The drone's electronics stand on a 2 mm deck that juts forward from an upright bulkhead. It carries about 2 kg, centred 100 mm out, and would nod at every landing. Give it a brace on the right-hand side, seen from the front.

Measure from the corner of the deck's top and the bulkhead's front face, which a 2.5 mm bend radius fills. All holes lie 66 mm right of the aircraft's middle. The bulkhead's are 39 and 78 mm up, 4.6 mm wide, with M4 threads fixed behind them. The deck's are 23, 95 and 145 mm forward, also 4.6 mm, and a screwdriver reaches them only from below.

A circuit board ends 50 mm from the middle and a receiver starts at 78 mm, so stay between them. Design for 3 g, shared with a second brace on the left, and for steady rotor vibration. 300 a year.

Bending in the deck is greatest at the bulkhead, so the brace is an upright web that is deep there and shallow in front: 90 mm high at the bulkhead, about 26 mm at 71 mm out and 13 mm at its tip, 157 mm out.

It is cut by laser from 2 mm 5052 sheet, which folds without cracking. One flange lies on the deck and one on the bulkhead, both turned to the same side. The web stands 54 mm from the middle and the flanges reach 72.5 mm, clear of both neighbours.

The deck flange has three 5.4 mm holes for pressed-in M4 nuts, since screws can only come from below. The bulkhead flange has plain 4.6 mm holes. Between the flanges the corner is cut away, to miss the deck's bend.

At 3 g the load makes 5.9 N·m, half of it for this rib. Over 78 mm that pulls the upper screw with about 38 N.

The part in CadQuery (millimetres):

```python
"""Deck rib right. It lies flat on its web: x runs aft from the aircraft's middle, y up from the deck's top, z outward from the web's inner face. The bulkhead's front face is at x = -313."""

import math
import cadquery as cq

FRONT_Z = 547
CROSS_Y = 280
CROSS_W = 56
TRAY_SCREWS = [(-130, 8), (130, 8), (-66, 8), (66, 8), (-66, 47), (66, 47)]  # the bulkhead's screws: how far right of the aircraft's middle they lie, and how far below FRONT_Z; the inner four also hold the deck's ribs
CLINCH_HOLE = 5.4
DECK_Z = 459
TRAY_T = 2
TRAY_BEND = 2.5
TRAY_OFF = 3
WEB_X, WEB_FOOT, WEB_KNEE, WEB_TIP, WEB_SCREWS = 54, 14, (-384, 24), (-470, 13), (-336, -408, -458)  # two ribs brace the deck: how far they stand from the aircraft's middle, their flanges' flat width beyond the bend, x and height of two points along their top, and x of the deck's screws
Z = cq.Vector(0, 0, 1)

TRAY_FACE, BEND_OUT = CROSS_Y + CROSS_W / 2 + TRAY_OFF, TRAY_BEND + TRAY_T
WEB_HOLE_X = TRAY_SCREWS[-1][0]


def flange(a, b, holes, d):
    """A flange that is bent up from the edge a to b of the web, with holes of diameter d: x along the edge, y up from the end of the bend."""
    length = math.dist(a, b)
    start = cq.Vector(*a, 0)
    way = (cq.Vector(*b, 0) - start).normalized()
    normal = way.cross(Z)
    bend = (
        cq.Workplane(cq.Plane(start, way, normal))
        .rect(length, TRAY_T, centered=False)
        .revolve(90, (0, BEND_OUT), (-1, BEND_OUT))
    )
    foot = (
        cq.Workplane(cq.Plane(start + (Z + normal) * BEND_OUT, way, normal))
        .moveTo(0, 0)
        .lineTo(length, 0)
        .lineTo(length, WEB_FOOT - 5)
        .tangentArcPoint((-5, 5))
        .lineTo(5, WEB_FOOT)
        .tangentArcPoint((-5, -5))
        .close()
        .pushPoints(holes)
        .circle(d / 2)
        .extrude(-TRAY_T)
    )
    return bend.union(foot)


back, low, up = -TRAY_FACE - TRAY_T - BEND_OUT, BEND_OUT, WEB_HOLE_X - WEB_X - BEND_OUT
heights = [FRONT_Z - z - DECK_Z - TRAY_T for _, z in TRAY_SCREWS[3::2]]
top = max(heights) + 12
corners = [(WEB_TIP[0], low), (back - 6, low), (back, low + 6), (back, top), (back - 8, top), WEB_KNEE, WEB_TIP]

web = cq.Workplane("XY").polyline(corners).close().extrude(TRAY_T)
for (x, y), radius in zip(corners[4:], (5, 30, 3)):
    web = web.edges(cq.selectors.NearestToPointSelector((x, y, TRAY_T / 2))).fillet(radius)

deck_flange = flange(corners[0], corners[1], [(x - WEB_TIP[0], up) for x in WEB_SCREWS], CLINCH_HOLE)
bulkhead_flange = flange(corners[2], corners[3], [(z - low - 6, up) for z in heights], 4.6)

result = web.union(deck_flange).union(bulkhead_flange)
```
